- The grip of a three-pole circuit breaker: it joins three handles, so that one hand switches all phases.
- Datum: the handles' common axis, at the middle pole.
- The handles are 18 mm apart. Each ends in a tenon, 2.9 mm thick, 6 mm wide along the axis and 3.4 mm high, which begins 13.5 mm from the axis. A 1.6 mm hole runs through each tenon parallel to the axis, 1.7 mm above its foot.
- They swing 43 degrees to either side of straight ahead. The breaker's flat front is 7.4 mm ahead of the axis, and the grip must not touch it.
- Nothing may reach further than 25.9 mm from the axis, or beyond the breaker's width of 54 mm.
- The handles must move together without play, and the grip must never come off.
- Load: 100 N against either end of the travel; take all of it on one tenon.
- Live parts are near, so it must insulate. 500,000 a year.

Three tenons in a row suggest one channel, pushed on from the front. It is moulded in glass-filled, flame-retardant polyamide, which insulates and is stiff.

- The channel is 2.86 mm wide, 0.04 mm less than the tenons, so it grips them without play. It is 42.4 mm long, with 0.2 mm to spare at each end for the spacing of the poles.
- A 1.6 mm hole through both end walls lines up with the tenons' holes. One long rivet through all of them keeps the bar on.
- The bar is 6 mm thick. At the end of the travel nearest the flat front its corner clears the front by 0.4 mm; at 8 mm it would strike.
- That leaves side walls of 1.53 mm at the channel's floor. With 100 N halfway up one tenon, a wall bears 100 x 1.8 / (6 x 1.53² / 6) = 77 N/mm², which glass-filled polyamide stands for a short time.
- It is 46 mm long and 5 mm high, so it reaches 18.5 mm from the axis. The outer edges are rounded by 1 mm for the fingers.

The part in CadQuery (millimetres):

```python
"""Tie bar. A channel, open toward z = 0, that grips the three handles without play; a rivet through them keeps it on.

The origin is at the foot of the middle tenon, 13.5 mm from the handles' axis; x runs along that axis and z away from it.
"""

import cadquery as cq

POLES, PITCH = 3, 18
DRAFT = 0.6
PLAY = 0.1
TENON_L, TENON_T, TENON_W, BAR_H, BAR_T, BAR_L = 3.4, 2.9, 6, 5, 6, 46
TIE_D = 1.5

channel = (
    cq.Workplane("XY")
    .rect((POLES - 1) * PITCH + TENON_W + 4 * PLAY, TENON_T - 0.04)
    .extrude(TENON_L + PLAY)
)

rivet_hole = (
    cq.Workplane("YZ")
    .center(0, TENON_L / 2)
    .circle(TIE_D / 2 + PLAY / 2)
    .extrude(BAR_L, both=True)
)

bar = (
    cq.Workplane("XY")
    .rect(BAR_L, BAR_T)
    .extrude(BAR_H, taper=DRAFT)
    .faces(">Z")
    .edges()
    .fillet(1)
    .cut(channel)
    .cut(rivet_hole)
)

result = bar
```
